A stabilised camera hangs under a drone's belly on four rubber mounts. Between the mounts and the camera's first motor we need a base.

The mounts stand at the corners of a 100 mm square, with M4 studs that reach 10 mm down from the rubber. The motor hangs underneath with its axis 19 mm to the left of the square's centre, level with it fore and aft. It is 60 mm in diameter and has four M3 threads, 7 mm deep, on a 36 mm circle, at 45 degrees to the craft's axes. Motor, arms and camera weigh 1.9 kg together; count on 2 g in a hard landing, or 37 N. The base is open to rain and stones. 120 a year.

All the interfaces lie in two parallel planes, so a flat plate is enough: 5052, laser-cut, tumbled to take off the edges and painted.

It is 120 mm square with 10 mm corners, which leaves 10 mm from each mount's centre to the edge. The motor's hole pattern is set 19 mm off centre, as its axis is. Holes are 4.5 mm for the studs and 3.4 mm for the motor's screws.

I make it 3 mm thick. An M3 x 8 screw then enters the motor by 5 of its 7 mm, and the studs still stick out 7 mm for a thin lock nut. The load of 37 N is small for such a plate. Four 20 mm holes round the middle take out about 10 g.

The model, in CadQuery:

```python
"""Gimbal plate."""

import cadquery as cq

CLEAR = {3: 3.4, 4: 4.5, 5: 5.5, 6: 6.6, 8: 9}
GIMBAL_X = 19  # the motor's axis, to the left (+X) of the craft's middle; the plate is drawn about the centre of the mounts' square, which lies as far aft
GIMBAL_PCD = (36, 68)
BOBBIN_X = 50
GIMBAL_PLATE_T = 3

plate = (
    cq.Workplane("XY")
    .box(2 * BOBBIN_X + 20, 2 * BOBBIN_X + 20, GIMBAL_PLATE_T, centered=(True, True, False))
    .edges("|Z")
    .fillet(10)
    .faces(">Z")
    .workplane(origin=(0, 0, 0))
    .rarray(2 * BOBBIN_X, 2 * BOBBIN_X, 2, 2)
    .hole(CLEAR[4])
    .faces(">Z")
    .workplane(origin=(GIMBAL_X, 0, 0))
    .polarArray(GIMBAL_PCD[0] / 2, 45, 360, 4)
    .hole(CLEAR[3])
    .faces(">Z")
    .workplane(origin=(0, 0, 0))
    .polarArray(88 / 2, 0, 360, 4)
    .hole(20)
)

result = plate
```
